An umbrella's canopy has two hubs on its centre line, one for eight ribs and one for eight stretchers. Each hub is closed from below by the same cap, which keeps the hinge pins in. Datum: the pins' plane, which is also the joint with the hub above.

- Pins: 4 mm, 24 mm long, set tangentially on a 40 mm radius, one every 45 degrees. The hub above holds their upper halves.
- The arms on them are 12.8 mm wide and 17.6 mm high, painted. They swing from 14 degrees to nearly vertical, downward in the upper hub and upward in the lower, and need free passage.
- Four 3.5 mm tapping screws enter the hub above on a 42 mm radius, midway between arms.
- A 31.85 mm post slides up through the upper hub's cap and must find its way in.
- The pins press down with up to 290 N in all.
- Outdoors. Two per umbrella: 80,000 a year.

Splitting the hub in the pins' plane lets the pins be laid in with their arms, and the cap then shuts them in. Each pin has a half-round seat of 4.1 mm in the cap's face, and about 5 mm of pin is held on each side of its arm.

The cap is PA6-GF30, moulded in a two-plate tool: a plate 4 mm thick and 100 mm across. Eight slots, 13.2 mm wide, run through it and out at the rim, so the arms can fold. That leaves 0.2 mm beside each painted arm. Cheeks 3 mm thick stand 10 mm high along the slots and stiffen the plate where it is cut.

With 290 N over eight pins, each pin carries 36 N and each screw about 73 N.

The cheeks run right into the collar, for the sake of the lands between the screws. Only every other land between the slots has one; the other four hang from the collar by necks 3 mm wide. Each of these lands bears 36 N some 19 mm out from its neck, which makes 690 N mm. With cheeks that stop 2 mm short of the collar, the necks are only as thick as the plate, 4 mm: 690 N mm on 8 mm³, or about 86 MPa. Damp PA6-GF30 breaks at about 110 MPa and should stand under no more than a third of that. Joined to the collar at the cheeks' full 10 mm height, the necks have 50 mm³ and bear about 14 MPa.

The bore is 32.25 mm in a collar 13 mm high. Its mouth flares to 37 mm, to lead the post in.

The model, in FreeCAD:

```python
"""Hub cap, drawn upside down: z = 0 is the pins' plane, and z runs downward in the umbrella.

Traps the pins under either hub; its mouth leads the post in.
"""

from math import radians, tan

import FreeCAD as App
import Part
from FreeCAD import Vector

DRAFT, CORE_DRAFT = 1, 0.6
SCREW_HOLE = 3.9
RIBS = 8
HUB_D = 39
HUB_BORE = 32.25
HUB_R, HUB_RIM, HUB_PLATE, HUB_H, HUB_SLOT, HUB_SCREW_R = 40, 50, 4, 13, 13.2, 42  # split hubs
PIN_D = 4
PIN_L = 24
SECTOR = 360 / RIBS

ORIGIN = Vector(0, 0, 0)
X_AXIS = Vector(1, 0, 0)
Z_AXIS = Vector(0, 0, 1)


def cone(radius, start, end, draft=DRAFT):
    """Round boss or core that narrows from z = start toward z = end."""
    height = abs(end - start)
    end_radius = radius - height * tan(radians(draft))
    return Part.makeCone(radius, end_radius, height, Vector(0, 0, start), Vector(0, 0, end - start))


def rectangle(length, width, z):
    """Rectangular wire centred on the z axis."""
    x, y = length / 2, width / 2
    return Part.makePolygon(
        [Vector(-x, -y, z), Vector(x, -y, z), Vector(x, y, z), Vector(-x, y, z), Vector(-x, -y, z)]
    )


def block(length, width, height, draft=DRAFT):
    """Rectangular boss or core that narrows from z = 0 toward z = height."""
    inset = 2 * height * tan(radians(draft))
    bottom = rectangle(length, width, 0)
    top = rectangle(length - inset, width - inset, height)
    return Part.makeLoft([bottom, top], True, True)


def hub_star():
    """Half of a hub: eight slots, each with half a seat for its pin in the face z = 0."""
    # The cheeks run into the collar, and so carry the lands that have no screw.
    arm = block(31.5, HUB_SLOT + 6, HUB_H - 3).translated(Vector(HUB_R - 7.25, 0, 0))
    slot = block(2 * (HUB_R - HUB_D / 2) - 1, HUB_SLOT, HUB_H, -DRAFT).translated(Vector(HUB_R, 0, 0))
    seat_half = PIN_L / 2 + 0.2
    seat = Part.makeCylinder(PIN_D / 2 + 0.05, 2 * seat_half, Vector(HUB_R, 0, -seat_half))
    seat = seat.rotated(ORIGIN, X_AXIS, 90)
    angles = [SECTOR * (i + 0.5) for i in range(RIBS)]

    # Turned so that the seam of the rim falls in a slot.
    plate = cone(HUB_RIM, 0, HUB_PLATE).rotated(ORIGIN, Z_AXIS, angles[0])
    star = plate.multiFuse([arm.rotated(ORIGIN, Z_AXIS, angle) for angle in angles]).removeSplitter()
    for angle in angles:
        star = star.cut(slot.rotated(ORIGIN, Z_AXIS, angle))
        star = star.cut(seat.rotated(ORIGIN, Z_AXIS, angle))
    return star


screw = Part.makeCylinder(SCREW_HOLE / 2, 2 * HUB_H, Vector(HUB_SCREW_R, 0, -HUB_H))
hub_screws = [screw.rotated(ORIGIN, Z_AXIS, SECTOR + 90 * i) for i in range(4)]

cap = hub_star().fuse(cone(HUB_D / 2 + 0.2, 0, HUB_H)).removeSplitter()
cap = cap.cut(cone(HUB_BORE / 2, 0, HUB_H, -CORE_DRAFT))
cap = cap.cut(cone(HUB_BORE / 2 + 2.3, HUB_H, HUB_H - 4, 35))
for hub_screw in hub_screws:
    cap = cap.cut(hub_screw)

result = cap.removeSplitter()
Part.show(result)
```
